- Keeps a propeller hub on an engine's keyed shaft; one central M10 bolt pulls through it into the shaft's end.
- Datum: the hub's front face, on the shaft's axis.
- Hub: bore 28.6, front face 45 across. The shaft ends 2 behind that face.
- The propeller's own bore, 47 across, surrounds the washer.
- Bolt head: 16 across flats.
- Load: 15 kN of clamping; the propeller pulls forward with up to 1 kN. A key carries the torque.
- Turns at 3,600 rpm, under a spinner that lets in some damp.
- 96 a year.

This washer bridges a hole: the bolt pushes near the middle and the hub holds it only outside 28.6 mm. It therefore needs thickness more than width.

At 15 kN, half the load on each side acts over a mean lever of about 5 mm between head and hub, which bends the washer by some 38 N m across its diameter. With 6 mm of thickness and an 11 mm hole the stress is about 200 MPa. S355 takes that; at 4 mm it would be about 460 MPa and the washer would dish.

I make it 42 mm across. That gives a seat nearly 7 mm wide on the hub and still drops freely into the propeller's 47 mm bore. The shaft stops short of the hub's face, so the flat washer always pulls on the hub. It is a plain laser-cut ring, zinc-plated against damp.

The model, in CadQuery:

```python
"""Hub washer."""

import cadquery as cq

PLATE = 6.0
CLEAR = {3: 3.4, 4: 4.5, 5: 5.5, 6: 6.6, 8: 9, 10: 11, 12: 13}

result = cq.Workplane("XY").circle(21).circle(CLEAR[10] / 2).extrude(PLATE)
```
